- Holds the camera that watches the floor just ahead of a cargo robot.
- Datum: top of the mounting plate on the robot's centre line, y 0 at 240 mm ahead of the robot's centre, front −y, z up.
- Plate: two M4 threads at (±30,18).
- Camera: 66 × 18 × 12 mm, 30 g. The middle of its back is at y −19, z 44.9. It looks down and forward, 30 degrees off vertical.
- Camera threads: two M3 in the back, 44 mm apart. A USB plug enters the back's middle.
- The lenses, 7 mm wide, look through 12 mm holes in the shell.
- Room: 120 mm between two posts, 80 mm above the plate.
- Driving shakes; indoor air.
- 1,000 a year.

The camera weighs 0.3 N, so position matters more than strength. The lenses have 2.5 mm to spare all round in their holes, which a folded sheet bracket meets without adjustment. It is laser-cut from 2 mm aluminium 5052, which folds without cracking and needs no coating indoors.

Two bends make the shape. A 26 mm foot lies on the plate, an upright rises 33.9 mm, and an arm slopes up and forward at 30 degrees to the floor. The camera hangs under that arm, so its back lies flat on the sheet and the fold sets its angle.

The stand is 72 mm wide: enough for the two foot screws, 60 mm apart, and well inside the 120 mm between the posts. Camera screws go in from above through 3.4 mm holes. Between them a 20 × 10 mm window lets the USB plug through.

The part in build123d (millimetres):

```python
"""Down stand."""

import math
from build123d import *

SIDES = (1, -1)  # the robot's left (+x), then its right
WALL = 2.5  # mouldings
CLEAR = {2.2: 2.5, 2.9: 3.3, 3: 3.4, 4: 4.5, 5: 5.5, 6: 6.6}
MID_Z = 221
MID_T = 4
MID_TOP = MID_Z + MID_T
DOWN_AT = (0, -267, 256)
DOWN_TILT = 30
CAMERA = (66, 18, 12)
CAMERA_SCREW = 22
PLUG_WAY = (20, 10, 2)  # passes a USB plug
STAND_T = 2
DOWN_STAND_W, DOWN_STAND_Y, DOWN_STAND_FOOT, DOWN_STAND_SCREW, DOWN_STAND_TIP = 72, -240, 26, (30, 18), 8.5
DOWN = (0, 0, -1)


def tan(degrees):
    return math.tan(math.radians(degrees))


def outline(points):
    """A face through corners (u, v) or (u, v, radius)."""
    corners, stops = [Vector(*p[:2]) for p in points], []
    for k, (corner, point) in enumerate(zip(corners, points)):
        a, b = ((corners[j % len(corners)] - corner).normalized() for j in (k - 1, k + 1))
        r, half = point[2] if len(point) > 2 else 0, math.acos(max(-1, a.dot(b))) / 2
        stops.append((corner + a * (r / math.tan(half)), corner + (a + b).normalized() * (r / math.sin(half) - r), corner + b * (r / math.tan(half))) if r else (corner,))
    edges = []
    for here, after in zip(stops, stops[1:] + stops[:1]):
        edges += [Edge.make_three_point_arc(*here)] if len(here) == 3 else []
        edges += [Edge.make_line(here[-1], after[0])] if (after[0] - here[-1]).length > 1e-6 else []
    face = Face(Wire(edges))
    return face if face.normal_at().Z > 0 else -face


def oblong(w, h, r=0, x=0, y=0):
    return [(x + s * w / 2, y + t * h / 2, r) for s, t in ((-1, -1), (1, -1), (1, 1), (-1, 1))]


ACROSS = {"x": (Plane.YZ, 1), "y": (Plane.XZ, -1), "z": (Plane.XY, 1)}


def prism(axis, points, start, end):
    """An outline drawn across an axis, from one coordinate to another."""
    plane, way = ACROSS[axis]
    return Solid.extrude(plane.offset(way * start) * outline(points), plane.z_dir * (way * (end - start)))


def rod(at, way, d, length, draft=0):
    """A cylinder from a point along a direction; with draft it widens on the way."""
    plane = Plane(at, z_dir=way)
    return Solid.make_cone(d / 2, d / 2 + length * tan(draft), length, plane) if draft else Solid.make_cylinder(d / 2, length, plane)


def bent(path, t, r=None):
    """The corners of a sheet's section: path is its one face, and the metal lies to the left of it."""
    corners, near, far, r = [Vector(*p) for p in path], [], [], r or t
    for k, corner in enumerate(corners):
        ways = [(q - p).normalized() for p, q in zip(corners, corners[1:])][max(k - 1, 0):k + 1]
        m, n = (Vector(-d.Y, d.X) for d in (ways[0], ways[-1]))
        other, turn = corner + (m + n) * (t / (1 + m.dot(n))), ways[0].cross(ways[-1]).Z
        radii = (0, 0) if len(ways) == 1 else (r + t, r) if turn > 0 else (r, r + t)
        near.append((corner.X, corner.Y, radii[0]))
        far.append((other.X, other.Y, radii[1]))
    return near + far[::-1]


def bore(holes):
    """The drills for a list of holes: (point on the face, direction, diameter, depth[, countersink])."""
    tools = [rod(Vector(at) - Vector(way) * 0.5, way, d, depth + 0.5) for at, way, d, depth, *_ in holes]
    return tools + [rod(Vector(at) - Vector(way), way, sink[0] + 2, (sink[0] - d) / 2 + 1.1, -45) for at, way, d, _, *sink in holes if sink]


def into(place, d, depth, *sink):
    """A hole that goes into the face at a place."""
    return (tuple(place.position), tuple(-place.z_axis.direction), d, depth, *sink)


DOWN_PLACE = Location(DOWN_AT, (180 - DOWN_TILT, 0, 0))


def through(holes, top, t):
    """Upright holes through a plate: (x, y, diameter[, countersink])."""
    return [((x, y, top), DOWN, d, t + 1, *sink) for x, y, d, *sink in holes]


DOWN_CAMERA = DOWN_PLACE * Pos(0, 0, -WALL - 1.5 - CAMERA[2])  # the middle of its back


def down_stand_path():
    """Tip, knee, heel and toe of the stand that holds the downward camera, about its heel."""
    seat, tip = ((DOWN_CAMERA * Pos(0, v, 0)).position - Vector(0, DOWN_STAND_Y, MID_TOP) for v in (0, DOWN_STAND_TIP))
    return [(tip.Y, tip.Z), (0, seat.Z + seat.Y * tan(DOWN_TILT)), (0, 0), (DOWN_STAND_FOOT, 0)]


leg = Pos(0, -DOWN_STAND_Y, -MID_TOP) * DOWN_CAMERA
with BuildPart() as stand:
    add(prism("x", bent(down_stand_path(), STAND_T), -DOWN_STAND_W / 2, DOWN_STAND_W / 2))
    add(bore([into(leg * Pos(s * CAMERA_SCREW, 0, 0), CLEAR[3], STAND_T + 1) for s in SIDES]), mode=Mode.SUBTRACT)
    add(leg * prism("z", oblong(*PLUG_WAY), -STAND_T - 1, 1), mode=Mode.SUBTRACT)
    add(bore(through([(s * DOWN_STAND_SCREW[0], DOWN_STAND_SCREW[1], CLEAR[4]) for s in SIDES], STAND_T, STAND_T)), mode=Mode.SUBTRACT)

result = stand.part
```
